- One of four legs that carry an upturned electric planer above a sheet-steel foot; 120,000 a year.
- Datum: the foot's upper face, and the planer's upright side face.
- Below: a slot 8.3 x 2.3 mm through the 1.5 mm floor, just outside the plane of the planer's side. The leg is welded there. The floor is flat for 27 mm outward.
- Above: an M6 stud enters the planer's side 163.5 mm up. A hand knob on it presses on the leg with an 11.5 mm sleeve.
- Two lugs on the planer stand out 2.5 mm from its side. Their undersides are 143.5 mm up, and they start 6.7 to 7.1 mm either side of the stud's centreline. The planer should rest on the leg by them, with the stud's hole in line.
- Load: 200 N down, and 15 N along the feed at the stud.
- Indoors, with damp wood dust.

The planer must find its height before any knob is turned, so the leg needs shoulders for the lugs and a narrow tab that passes between them. I stamp and fold it from 2 mm DC01 sheet as a channel 20 mm wide. The channel stops at 143.5 mm and forms the shoulders. A flat tab 13 mm wide goes on up, with a 6.6 mm hole for the stud.

The flanges are 7 mm deep for most of the height. At their lower end the feed push gives 15 x 108.5 / 257 = 6.3 MPa, so stiffness and not strength sets the sheet. Over the last 55 mm they flare to 26.5 mm, which gives the weld a long foot across the thin floor.

A tongue 8 mm wide and 1.3 mm long drops into the slot and stays inside the floor's thickness. The leg is zinc plated once it is welded to the foot.

The part in OpenSCAD (millimetres):

```openscad
// Stand leg. A channel that flares at its foot, lying on its web: x runs from the foot to the stud's hole.

$fn = 96;

SOLE_Z = 190; // sole above the bench
BASE_T = 1.5;
STUD_Z = -25;
LEG_T = 2;
LEG_R = 1.5;
LEG_W = 20;
LEG_TAB = 20;
LEG_RIM = 7;
LEG_FOOT = 26.5;
LEG_FLARE = 55;
LEG_HOLE = 6.6;
TENON_W = 8;
TENON_L = 1.3;
LEG_H = SOLE_Z + STUD_Z - BASE_T;
LEG_FLAT = LEG_W - 2 * (LEG_T + LEG_R);

bend = LEG_R + LEG_T;
length = LEG_H - LEG_TAB;
eps = 0.01;

// upright rectangle on the x axis, its two lower corners rounded
module trough(width, r, height = 40) {
    hull() {
        for (side = [-1, 1])
            translate([side * (width / 2 - r), r]) circle(r);
        translate([-width / 2, r]) square([width, height - r]);
    }
}

module channel() {
    rotate([90, 0, 90])
        linear_extrude(length)
            difference() {
                trough(LEG_W, bend);
                translate([0, LEG_T]) trough(LEG_W - 2 * LEG_T, LEG_R);
            }
}

module profile() {
    rotate([90, 0, 0])
        linear_extrude(2 * LEG_W, center = true)
            polygon([[0, 0], [length, 0], [length, LEG_RIM], [LEG_FLARE, LEG_RIM], [0, LEG_FOOT]]);
}

module tab(r = 3) {
    linear_extrude(LEG_T)
        difference() {
            hull() {
                translate([0, -LEG_FLAT / 2]) square([LEG_H + 8 - r, LEG_FLAT]);
                for (side = [-1, 1])
                    translate([LEG_H + 8 - r, side * (LEG_FLAT / 2 - r)]) circle(r);
            }
            translate([LEG_H, 0]) circle(d = LEG_HOLE);
        }
}

module tenon() {
    translate([-TENON_L, -TENON_W / 2, 0]) cube([TENON_L + eps, TENON_W, LEG_T]);
}

union() {
    intersection() {
        channel();
        profile();
    }
    tab();
    tenon();
}
```
